Please design the lower half of a computer case for a small indoor rover; one is needed. It holds a single-board computer that runs warm, and it stands on a flat deck.

Datum: middle of the case on the deck's top face, x toward the USB end, mm. The board is 85 x 56 x 1.4, centred, with its underside at z 4. Its M2.5 screws are at x −39 and 19, y ±24.5. A memory card, 12 wide, sits under the board at the −x end and must be changed without opening the case.

The lid meets the base at z 5.4 on a 90 x 61 outline. Its four M2.5 screws come from above at (−46.8, ±24.3) and (39.3, ±32.3). Two M3 screws hold the case to the deck at (21, ±36). The lid and computer will come off often.

Frequent opening rules out screws cut straight into plastic, so all eight M2.5 screws run in 4 mm brass inserts set with heat. The board's posts are only 4 mm high, so their holes go right through the floor to give the inserts full length.

PETG stands the computer's warmth better than PLA. The part prints on its floor without support, since everything rises from it.

Floor and walls are 2 mm, and the inside is 86 x 57 mm, which gives the board 0.5 mm all round. The posts are 7 mm across. The lid's screws lie outside the walls in 7.4 mm bosses, blended into the outline on one side. A 14 mm gap in the end wall lets the card out, once the strip of tape across that end is peeled back.

Ears 2.4 mm thick take the deck screws outside the case, where a driver reaches them. There are four ears; two are used.

The model, in CadQuery:

```python
"""Case base."""

import cadquery as cq

M3_CLEAR = 3.4
SIDES = (-1, 1)
CASE_L = 90
CASE_W = 61
CASE_WALL = 2
CASE_BOSS_D = 7.4
CASE_BOSSES = [(x, s * y) for x, y in ((-46.8, 24.3), (39.3, 32.3)) for s in SIDES]
CASE_EARS, EAR_D, EAR_T = [(x, s * 36) for x in (-41, 21) for s in SIDES], 7.5, 2.4
PI_T = 1.4
PI_Z = 4
PI_TOP = PI_Z + PI_T
PI_HOLES = [(x, s * 24.5) for x in (-39, 19) for s in SIDES]
INSERT_D = 3.5


def span(size, middle=0):
    return middle - size / 2, middle + size / 2


def block(x, y, z):
    """A box between the given limits."""
    return (
        cq.Workplane("XY", origin=(x[0], y[0], z[0]))
        .box(x[1] - x[0], y[1] - y[0], z[1] - z[0], centered=False)
    )


def rod(diameter, z, at=((0, 0),)):
    """Upright cylinders between two heights."""
    return (
        cq.Workplane("XY", origin=(0, 0, z[0]))
        .pushPoints(at)
        .circle(diameter / 2)
        .extrude(z[1] - z[0])
    )


def slab(size, corner, z):
    """A plate with round corners."""
    return (
        cq.Workplane("XY", origin=(0, 0, z[0]))
        .rect(*size)
        .extrude(z[1] - z[0])
        .edges("|Z")
        .fillet(corner)
    )


def case_body(z):
    """The outline that base and lid share, with its four screw bosses."""

    def is_neck(edge):
        c = edge.Center()
        return (c.x < 0 and abs(c.y) < 24) or (0 < c.x < 39 and abs(c.y) < 31)

    return (
        slab((CASE_L, CASE_W), 3, z)
        .union(rod(CASE_BOSS_D, z, CASE_BOSSES))
        .edges("|Z")
        .filter(is_neck)
        .fillet(6)
    )


def case_room(z):
    return slab((CASE_L - 2 * CASE_WALL, CASE_W - 2 * CASE_WALL), 2, z)


base = case_body((0, PI_TOP)).union(rod(EAR_D, (0, EAR_T), CASE_EARS))
for x, y in CASE_EARS:
    base = base.union(block(span(EAR_D, x), sorted((y, y * 0.7)), (0, EAR_T)))

base = (
    base.cut(case_room((CASE_WALL, PI_TOP)))
    .union(rod(7, (0, PI_Z), PI_HOLES))
    .cut(rod(INSERT_D, (0, PI_TOP), PI_HOLES + CASE_BOSSES))
    .cut(rod(M3_CLEAR, (0, EAR_T), CASE_EARS))
    .cut(block((-CASE_L / 2, CASE_WALL - CASE_L / 2), span(14), (CASE_WALL, PI_TOP)))  # memory card
)

result = base
```
